Operators vent a vacuum pump several times a day by giving a small screw one turn by hand. Design the grip for that screw.
- The screw is stainless steel. Measured outward from its sealing face, it has a neck 15.5 across up to 4 mm and a knurled head 19 across from 4.5 to 11.5 mm.
- The grip must never slip round the head or pull off it.
- The pump's curved wall reaches 1 mm beyond the sealing face, and the grip must not rub on it when the screw is closed.
- Fingers may be gloved or slightly oily.
- 1,500 a year.

A pressed-on or glued grip could work loose over years of daily turning, so I mould it straight over the screw's head. Nylon flows into the knurl and can't slip. It also closes in under the head with a lip 1.5 thick, so it can't be pulled off. At 1,500 a year a simple mould that takes the screw as an insert is enough.

PA6 with 30% glass is stiff and stands up to oily hands. The knob is 25 across and 11 high and starts 3 mm out from the sealing face, 2 mm clear of the wall.

Eight shallow flutes, 1 deep, give the fingers a hold. They also keep the plastic even: about 2 at the flutes, 3 between them and 2.5 over the head. The outside narrows by 0.4 toward the top and the flutes widen with it, so the part leaves the mould freely.

The part in CadQuery (millimetres):

```python
"""Vent knob. Moulded over the head of the vent screw.

z = 0 is the knob's inner face, 3 mm out from the screw's sealing face; z points away from the pump.
"""

import cadquery as cq

EDGE = 0.3  # break on turned edges
PLUG_COLLAR = 15.5
KNOB_D, KNOB_H, KNOB_FLUTES, KNOB_FLUTE_R, KNOB_OFF = 25, 11, 8, 9, 3
VENT_HEAD, VENT_HEAD_FROM, VENT_HEAD_TO = 19, KNOB_OFF + 1.5, KNOB_OFF + 8.5  # knurled, inside the knob

knob = (
    cq.Workplane("XZ")
    .polyline([
        (0, 0),
        (KNOB_D / 2, 0),
        (KNOB_D / 2 - 0.2, KNOB_H - 0.8),
        (KNOB_D / 2 - 1, KNOB_H),
        (0, KNOB_H),
    ])
    .close()
    .revolve(360, (0, 0, 0), (0, 1, 0))
)

# collar and head of the vent screw
vent_screw = (
    cq.Workplane("XZ")
    .polyline([
        (0, 0),
        (PLUG_COLLAR / 2, 0),
        (PLUG_COLLAR / 2, VENT_HEAD_FROM - 0.5),
        (PLUG_COLLAR / 2 + 0.5, VENT_HEAD_FROM),
        (VENT_HEAD / 2 - EDGE, VENT_HEAD_FROM),
        (VENT_HEAD / 2, VENT_HEAD_FROM + EDGE),
        (VENT_HEAD / 2, VENT_HEAD_TO - EDGE),
        (VENT_HEAD / 2 - EDGE, VENT_HEAD_TO),
        (0, VENT_HEAD_TO),
    ])
    .close()
    .revolve(360, (0, 0, 0), (0, 1, 0))
    .translate((0, 0, -KNOB_OFF))
)

flute = cq.Solid.makeCone(KNOB_FLUTE_R, KNOB_FLUTE_R + 0.2, KNOB_H)
flutes = (
    cq.Workplane("XY")
    .polarArray(KNOB_D / 2 + KNOB_FLUTE_R - 1, 180 / KNOB_FLUTES, 360, KNOB_FLUTES)
    .eachpoint(lambda loc: flute.moved(loc), combine=False)
)

result = knob.cut(vent_screw).cut(flutes)
```
